- Cross member of a smoker's cart, on which the round cook chamber lies.
- Position everything from the chamber's axis. The chamber's outside radius is 305 mm.
- A steel leg stands on each side, with 494 mm between their inner faces. The leg tops are 201 mm below the axis.
- The chamber has a plate welded under it, to be fastened flat against this part through two 11 mm holes, 165 mm either side of centre and 303 mm below the axis.
- The more heavily loaded of the two supports carries 3.6 kN.
- It also has to keep the legs square while the cart is pushed.
- Warm, outdoors. Two per cart: 600 a year.

One upright plate can do three jobs: cradle the shell, tie the legs and take the bolts. I cut it from 6 mm S235 by laser, 494 mm wide to fit between the legs and 140 mm high, which gives each leg a long weld against racking.

The top is hollowed to the chamber's 305 mm radius, so the shell centres itself when lowered. That leaves a 31 mm wide horn beside each leg and 50 mm of plate under the lowest point. As a worst case I put the whole load there, with the ends free to turn: 3,600 x 494 / 4 / 2,500 mm³ = 178 MPa, below the yield of 235. The hollow's flanks will take part of the load and lower that.

The two 11 mm holes suit M10 bolts and keep 34 mm of plate to the hollow. The plate is welded to the legs and painted with them.

The model, in FreeCAD:

```python
"""Saddle."""

import FreeCAD as App
import Part
from FreeCAD import Vector

PLATE = 6
HOLE_M10 = 11
R = 305
CHAMBER_Z = 915
CART_Y = 297
LEG_D = 50
INNER_Y = CART_Y - LEG_D
SADDLE_Z = (560, 700)
MOUNT_BOLT = (165, 612)
width = 2 * INNER_Y
heights = SADDLE_Z

plate = Part.makeBox(
    width,
    heights[1] - heights[0],
    PLATE,
    Vector(-width / 2, heights[0] - CHAMBER_Z, 0),
)
plate = plate.cut(Part.makeCylinder(R, PLATE))
for s in (-1, 1):
    position = Vector(s * MOUNT_BOLT[0], MOUNT_BOLT[1] - CHAMBER_Z, 0)
    plate = plate.cut(Part.makeCylinder(HOLE_M10 / 2, PLATE, position))

result = plate
Part.show(result)
```
